Job: hold a battery pack on the lower deck of a drone's hull, so that a crew member can lift it out through the open hatch without tools. 80 trays a year.

The pack measures 136 x 43 x 38 mm and weighs 0.5 kg. Two hook-and-loop straps, 20 mm wide and 1.5 mm thick, go round it. Its power plug enters one short end, and spans 11 to 33 mm above the pack's underside.

Centred under the pack, 170 x 60 mm of deck is free. The deck is a 1.5 mm sheet, reachable from below for screws. The upper deck's underside is 48 mm above it, and pack, strap and tray must stay below that.

The pack must not slide or lift in flight, nor at 5 g when a rescue parachute opens. The bay is dry, at up to about 50 °C.

Height is the tight limit: 48 mm less the 38 mm pack and the 1.5 mm strap leaves 8.5 mm. The tray's floor takes 5 mm of it.

The straps do the holding. At 5 g the pack pulls with only 25 N. Each strap passes through a tunnel under the floor, 22 mm wide and 2 mm high, so it wraps pack and tray together and cannot slip off. The rim is notched at the straps to let them run up straight.

The rim rises 7 mm round the pack with 0.3 mm of play on each side and stops it sliding. Its top is 4 mm below the plug. An ear at each end takes an M3 insert from below, 154 mm apart, so no screw head lies in the pack's way. Three windows in the floor save mass. Sintered PA12 forms tunnels and pocket in one piece.

The model, in OpenSCAD:

```openscad
// Pack tray.

$fn = 96;

INSERT_L = 6;
STRAP_W = 20;
PACK = [136, 43, 38];
TRAY_H = 5;
PACK_STRAP_X = 35;
TRAY_SCREW_X = 77;

length = PACK[0];
width = PACK[1];
eps = 0.01;

// box centred in x and y, from z = bottom to z = top
module block(x, y, top, bottom = 0) {
    translate([-x / 2, -y / 2, bottom])
        cube([x, y, top - bottom]);
}

difference() {
    union() {
        block(length + 4, width + 4, TRAY_H + 7);
        linear_extrude(INSERT_L + 1)
            hull()
                for (side = [-1, 1])
                    translate([side * TRAY_SCREW_X, 0])
                        circle(d = 11);
    }

    block(length + 0.6, width + 0.6, TRAY_H + 10, TRAY_H);

    for (side = [-1, 1])
        translate([side * PACK_STRAP_X, 0, 0]) {
            block(STRAP_W + 2, width + 6, 2, -eps);         // strap tunnels
            for (end = [-1, 1])
                translate([0, end * (width + 6) / 2, 0])
                    block(STRAP_W + 2, 6, 20, -eps);
        }

    block(42, width - 8, TRAY_H + eps, -eps);
    for (side = [-1, 1])
        translate([side * (length - 22) / 2, 0, 0])
            block(16, width - 8, TRAY_H + eps, -eps);

    for (side = [-1, 1])
        translate([side * TRAY_SCREW_X, 0, -eps])
            cylinder(r = 2, h = INSERT_L + 1 + 2 * eps);
}
```
